- Holds a battery's docking cradle over an opening in a robot's base plate. The pack is pushed up into the cradle from below.
- Datum: the plate's top face, and the middle of the opening.
- The pack is 290 mm long and 74 mm wide, and must pass freely.
- The cradle's top lies 125 mm above the plate, with M5 threads at x ±100.
- The plate has M5 threads at x ±161; wheel openings begin at x ±177.
- Cables cross 134 mm above the plate.
- Until it is pulled out, the pack can hang from its plug: 6 kg with the cradle.
- 600 a year, dry indoor use.

The cradle must hang with nothing below it, so the part is a bridge over the pack: one strip of 2 mm DC01, 24 mm wide, laser cut, bent to a hat and zinc plated.

Inside it is 292 mm wide, 1 mm clear of the pack at each end, and 125 mm high, so its top lies on the cradle. The feet turn outward to x ±170, short of the wheel openings. With the sheet the bridge is 127 mm high, which leaves room for screw heads under the cables.

The hanging 59 N acts at the two cradle screws, 46 mm in from the uprights. If the uprights give no help, the moment is 29.5 × 46 = 1.36 N m. At the 5.5 mm screw holes 18.5 mm of width is left, and the stress is 110 MPa, under the 140 MPa at which DC01 may begin to yield.

The model, in CadQuery:

```python
"""Battery strap."""

import cadquery as cq

CLEAR = {3: 3.4, 4: 4.5, 5: 5.5, 6: 6.6, 8: 9}  # clearance holes, ISO 273
SHEET, BEND_R = 2, 2  # brackets
WALL = 3
RIM_Z = 28
CHASSIS_T = 8
CHASSIS_Z = RIM_Z + WALL
FLOOR = CHASSIS_Z + CHASSIS_T
BATTERY = (290, 74, 105)
PAD = (70, 66, 6)
PAD_SQUEEZE = 2
BATTERY_Z = CHASSIS_Z + PAD[2] - PAD_SQUEEZE
CRADLE_Z, CRADLE_H, CRADLE_SCREWS = BATTERY_Z + BATTERY[2], 24, 200
STRAP_W, STRAP_FOOT, STRAP_SCREW_X = 24, 170, 161
SIDES = (1, -1)


def hat(half, height, foot, t, r, width):
    """A bridge with its feet turned out; half and height are inside sizes."""
    inside = [(-foot, 0), (-half, 0), (-half, height), (half, height), (half, 0), (foot, 0)]
    outside = [(foot, t), (half + t, t), (half + t, height + t), (-half - t, height + t), (-half - t, t), (-foot, t)]

    def at_bend(edge):
        return abs(edge.Center().x) < half + 2 * t

    return (
        cq.Workplane("XZ")
        .polyline(inside + outside)
        .close()
        .extrude(width / 2, both=True)
        .edges("|Y exc (<Z or >Z)")
        .filter(at_bend)
        .fillet(r)
        .edges("|Y and (<Z or >Z)")
        .filter(at_bend)
        .fillet(r + t)
    )


strap = (
    hat(BATTERY[0] / 2 + 1, CRADLE_Z + CRADLE_H - FLOOR, STRAP_FOOT, SHEET, BEND_R, STRAP_W)
    .faces(">Z")
    .workplane(origin=(0, 0, 0))
    .pushPoints([(i * x, 0) for x in (STRAP_SCREW_X, CRADLE_SCREWS / 2) for i in SIDES])
    .hole(CLEAR[5])
)

result = strap
```
